This cover closes the top half of a walking trainer's base, where a column stands on welded steelwork. Feet will knock against it and cleaners will wipe it.

Measured from the middle of the cross member, x sideways, y to the rear, z up:

- The cross member is 120 (y) x 40 (z) and runs out through both sides.
- Four posts end at z = 45.3, at x = ±290, y = ±35, with M5 threads.
- A bolted plate, 256 x 108, rises to z = 38 in the middle, and the column's frame stands on it.
- The column's shell hangs just above the cover, its edge at z = 49. It spans x = ±138, y = -98 to 172.
- A lower half will be made to match, and meets this one at z = 0.
- Free room: base legs at x = ±380; the patient's heel swings back to y = -145.

60 a year.

At 60 a year and this size, I vacuum form it from ABS over one raised tool, then trim it on a router. The sides lean 4 degrees so that the cover comes off the tool, and the top edge is rounded by 8 mm.

The plan is 734 x 305 mm. That leaves 13 mm to each base leg and 33 to the heel. After lean and rounding, the top is still flat for about 283 mm from front to rear, so the column's 270 mm shell stands over flat surface.

The wall is 2.7 mm. Its inside rests on the posts at 45.3, and its top at 48 stays 1 mm below the shell. The screw holes are 6.6 mm for M5, which allows for the spread of a formed part.

The opening, 262 x 200 mm, clears the bolted plate and hides under the shell. Notches at the sides clear the cross member by 2 mm. The rim stops 0.4 mm short of the joint plane, for an even seam.

CAD program (build123d, mm):

```python
"""Upper base cover.

The origin is the middle of the cover's plan, in the joint plane: 41 mm behind the middle of the cross member.
CROSS_Y is the cross member's distance behind the patient's hip axis.
"""

import functools
import math
from build123d import *

RIGHT, LEFT = SIDES = (-1, 1)
CLEARANCE = {3: 3.4, 4: 4.5, 5: 5.5, 6: 6.6, 8: 9, 10: 11}
CROSS_Y = 750
CROSS_W = 120
CROSS_H = 40
DECK_W = 256
BASE_COVER_W, BASE_COVER_L, BASE_COVER_H, BASE_COVER_R, BASE_COVER_Y = 734, 305, 48, 45, CROSS_Y + 41
BASE_COVER_WALL, BASE_COVER_DRAFT, BASE_COVER_EDGE, BASE_COVER_SEAM = 2.7, 4, 8, 0.8
BASE_COVER_HOLES = [(s * 290, CROSS_Y + y) for s in SIDES for y in (-35, 35)]
COLUMN_FRONT = CROSS_Y - 98
COLUMN_REAR = CROSS_Y + 172
DOWN = (Align.CENTER, Align.CENTER, Align.MAX)


def drill(places, d, depth):
    with Locations(*places):
        Cylinder(d / 2, depth, align=DOWN, mode=Mode.SUBTRACT)


def panel(xs, ys, radius, mode=Mode.ADD):
    """A rounded rectangle in a sketch, by its edges."""
    with Locations((sum(xs) / 2, sum(ys) / 2)):
        RectangleRounded(abs(xs[1] - xs[0]), abs(ys[1] - ys[0]), radius, mode=mode)


COVER_NOTCH = (CROSS_W + 4, CROSS_H + 4)
COVER_OPENING = (-DECK_W / 2 - 3, DECK_W / 2 + 3), (COLUMN_FRONT + 25 - BASE_COVER_Y, COLUMN_REAR - 45 - BASE_COVER_Y)


@functools.cache
def base_cover_form(wall=0):
    """One half of the base cover as a solid, standing on its rim; with a wall, the room inside it."""
    lean = BASE_COVER_H * math.tan(math.radians(BASE_COVER_DRAFT))
    with BuildPart() as form:
        for z, inset in ((0, wall), (BASE_COVER_H - wall, wall + lean * (1 - wall / BASE_COVER_H))):
            with BuildSketch(Plane.XY.offset(z)):
                RectangleRounded(BASE_COVER_W - 2 * inset, BASE_COVER_L - 2 * inset, BASE_COVER_R - inset)
        loft(ruled=True)
        fillet(form.edges().group_by(Axis.Z)[-1], BASE_COVER_EDGE - wall)
    return form.part


way = 1

with BuildPart() as cover:
    add(base_cover_form())
    add(base_cover_form(BASE_COVER_WALL), mode=Mode.SUBTRACT)
    Box(2 * BASE_COVER_W, 2 * BASE_COVER_L, BASE_COVER_SEAM, mode=Mode.SUBTRACT)
    with Locations((0, CROSS_Y - BASE_COVER_Y, 0)):
        Box(2 * BASE_COVER_W, *COVER_NOTCH, mode=Mode.SUBTRACT)
    drill([Pos(x, y - BASE_COVER_Y, BASE_COVER_H) for x, y in BASE_COVER_HOLES], CLEARANCE[6], BASE_COVER_WALL)
    if way > 0:  # opening under the column
        with BuildSketch(Plane.XY.offset(BASE_COVER_H)):
            panel(*COVER_OPENING, 12)
        extrude(amount=-BASE_COVER_WALL, mode=Mode.SUBTRACT)

result = cover.part
```
